- Job: spread light from lamps below into four wavy lines on a toy drone's back, mirrored about the centreline.
- Datum: x from the centreline, y rearward from the rotors' middle, z from the ground; mm.
- Back: ABS, 1 thick, outside at z = c − 0.39(√(x²+9) − 3) − d(x/11)⁴. y:c/d −22:28.6/0.7, −15:30.1/0.85, −6:31.7/0.65, 3:32.4/0.12, 8:32.3/0, 20:31/0, 36:28.8/0.
- Slots, y:centre/width. Inner −19:4.2/2.9, −15.3:5.5/2.8, −11:6.3/2.7, −6:6/2.6, −1:4.9/2.5, 4:4.4/2.4, 10:4.7/2.3, 16:4.8/2.1, 22:4.2/1.9, 29:3.3/1.4. Outer −21:8.2/3.2, −18.5:9.5/3, −15:10.5/2.7, −11:10.6/2.6, −6:9.9/2.5, −1:9.1/2.5, 4:8.9/2.5, 10:9/2.4, 16:8.8/2.2, 22:8.5/1.9, 28.3:8/1.4. They end at y 29.15 and 28.45.
- An egg-shaped helmet rim, half-width 10.8, y −36.05 to −14.65, cuts the slots off in front.
- Two ABS pegs, 1.6 across, hang at x 0, y −4 and 21.3.
- Keep clear: bosses 3.3 across at x 0, y −11 and 17; ribs outside x ±11.2 at y −3.
- 100,000 a year.

Four loose strips would mean four fittings per toy, so all four lines are one moulding in milky PC, which scatters the light. Two bars, 4 mm wide and about 1 mm thick, join them under the back at the pegs. They end at x ±10.6, short of the ribs.

Each stripe leaves 0.15 mm to its slot on either side. It starts 1.8 mm below the outer surface, fills the slot and crowns above the back by 0.3 to 0.7 mm, in step with its width, so it can be seen from the side. The front ends follow the helmet's rim.

Round each peg the bar has a boss 3.6 mm across with a 1.85 mm hole. That is 0.125 mm of play all round, less than in the slots, so the pegs stop the insert from shifting. A twist is stopped by the slots: the pegs, 25.3 mm apart, would let the stripes' ends move 0.2 mm or more, and the slots leave 0.15 mm. The pegs' ends are melted over the bosses; PC stands that heat, since ABS softens first.

The model, in CadQuery:

```python
"""Stripe insert."""

import math
import cadquery as cq

SEAM = 18  # height of the joint between the shells
WALL = 1.0
ROOF = [(-29, 26.2, 0.6), (-22, 28.6, 0.7), (-15, 30.1, 0.85), (-6, 31.7, 0.65), (3, 32.4, 0.12), (8, 32.3, 0), (20, 31, 0), (36, 28.8, 0)]  # y, crown, droop of the flank
ROOF_SLOPE, ROOF_RIDGE, ROOF_FLANK, ROOF_HALF = 0.39, 3, 11, 19
STRIPES = [  # y, middle x, width
    [(-19, 4.2, 2.6), (-15.3, 5.5, 2.5), (-11, 6.3, 2.4), (-6, 6, 2.3), (-1, 4.9, 2.2), (4, 4.4, 2.1), (10, 4.7, 2), (16, 4.8, 1.8), (22, 4.2, 1.6), (29, 3.3, 1.1)],
    [(-21, 8.2, 2.9), (-18.5, 9.5, 2.7), (-15, 10.5, 2.4), (-11, 10.6, 2.3), (-6, 9.9, 2.2), (-1, 9.1, 2.2), (4, 8.9, 2.2), (10, 9, 2.1), (16, 8.8, 1.9), (22, 8.5, 1.6), (28.3, 8, 1.1)],
]
STRIPE_CROWN, STRIPE_PLAY = 0.55, 0.15
TIE_YS, TIE_WIDTH, TIE_HALF = (-4, 21.3), 4, 10.6  # bars that join the stripes under the back
STAKE_HOLE = 1.85
STAKE_DROP = 2.6
HELMET_Z = 26
HELMET_EGG = 0.11
BRIM = (10.6, 10.7, -25.35)  # half width, half length, middle


def tan(degrees):
    return math.tan(math.radians(degrees))


def steps(first, last, count):
    return [first + (last - first) * k / (count - 1) for k in range(count)]


def blend(table, at):
    """The row at this value of the first column, on smooth curves through the table."""
    k = max(0, min(len(table) - 2, sum(row[0] <= at for row in table) - 1))
    before, a, b, after = table[max(k - 1, 0)], table[k], table[k + 1], table[min(k + 2, len(table) - 1)]
    h = b[0] - a[0]
    t = (at - a[0]) / h
    return [(1 + 2 * t) * (1 - t) ** 2 * a[i] + t * t * (3 - 2 * t) * b[i]
            + h * t * (1 - t) * ((1 - t) * (b[i] - before[i]) / (b[0] - before[0]) - t * (after[i] - a[i]) / (after[0] - a[0]))
            for i in range(1, len(a))]


def curve(points, closed=False):
    """A spline whose points are evenly numbered, so that the sections of a loft match."""
    return cq.Edge.makeSpline([cq.Vector(p) for p in points], periodic=closed, parameters=list(range(len(points) + closed)))


def lines(points):
    return [cq.Edge.makeLine(cq.Vector(a), cq.Vector(b)) for a, b in zip(points, points[1:])]


def roof_z(x, y, depth=0.0):
    """Height of the back, or of the surface that lies depth under it."""
    def height(x, y):
        crown, droop = blend(ROOF, y)
        return crown - ROOF_SLOPE * (math.hypot(x, ROOF_RIDGE) - ROOF_RIDGE) - droop * (x / ROOF_FLANK) ** 4
    z = height(x, y)
    return z - depth * math.hypot(1, (height(x + 0.01, y) - z) * 100, (height(x, y + 0.01) - z) * 100)


def roof(depth=0.0):
    """All that lies under the back."""
    sections = []
    for y in steps(ROOF[0][0], ROOF[-1][0], 14):
        top = [(x, y, roof_z(x, y, depth)) for x in steps(-ROOF_HALF, ROOF_HALF, 17)]
        sections.append(cq.Wire.assembleEdges([curve(top), *lines([top[-1], (ROOF_HALF, y, 0), (-ROOF_HALF, y, 0), top[0]])]))
    return cq.Workplane(obj=cq.Solid.makeLoft(sections))


def egg(half_width, half_length, middle, z):
    """The helmet's outline, blunter at the back, on a level plane."""
    turns = steps(0, 2 * math.pi, 17)[:-1]
    plan = [(half_width * (math.sin(t) + HELMET_EGG * math.sin(2 * t)), middle + half_length * math.cos(t)) for t in turns]
    return cq.Wire.assembleEdges([curve([(x, y, z) for x, y in plan], closed=True)])


def brim(wall=0.0):
    """The helmet's upright rim, with its draft."""
    width, length, middle = BRIM
    sections = [egg(width - wall + g, length - wall + g, middle, HELMET_Z - g / tan(1.5)) for g in (0.22, -0.22)]
    return cq.Workplane(obj=cq.Solid.makeLoft(sections, True))


def stripe_rows(table):
    return [(y, *blend(table, y)) for y in steps(table[0][0], table[-1][0], 19)]


def stripe(table):
    sections = []
    for y, x, width in stripe_rows(table):
        left, right = x - width / 2, x + width / 2
        top = [(left, y, roof_z(left, y) - 0.05), (x, y, roof_z(x, y) + STRIPE_CROWN * width / 2), (right, y, roof_z(right, y) - 0.05)]
        under = [(side, y, roof_z(side, y, 2 * WALL - 0.2)) for side in (right, left)]
        sections.append(cq.Wire.assembleEdges([curve(top), *lines([top[-1], *under, top[0]])]))
    pieces = cq.Workplane(obj=cq.Solid.makeLoft(sections)).cut(brim(-0.1 - STRIPE_PLAY)).solids().vals()
    return cq.Workplane(obj=max(pieces, key=lambda piece: piece.Volume()))


def make_stripe_insert():
    part = (
        cq.Workplane("XY", origin=(0, 0, SEAM))
        .pushPoints([(0, y) for y in TIE_YS])
        .rect(2 * TIE_HALF, TIE_WIDTH)
        .extrude(20)
        .intersect(roof(WALL + 0.03))
        .cut(roof(2 * WALL + 0.05))
    )
    for table in STRIPES:
        part = part.union(stripe(table).mirror("YZ", union=True))
    for y in TIE_YS:
        stake = cq.Workplane("XY", origin=(0, y, roof_z(0, y) - STAKE_DROP))
        part = part.union(stake.circle(TIE_WIDTH / 2 - 0.2).extrude(1))
        part = part.cut(stake.circle(STAKE_HOLE / 2).extrude(3))
    return part


result = make_stripe_insert()
```
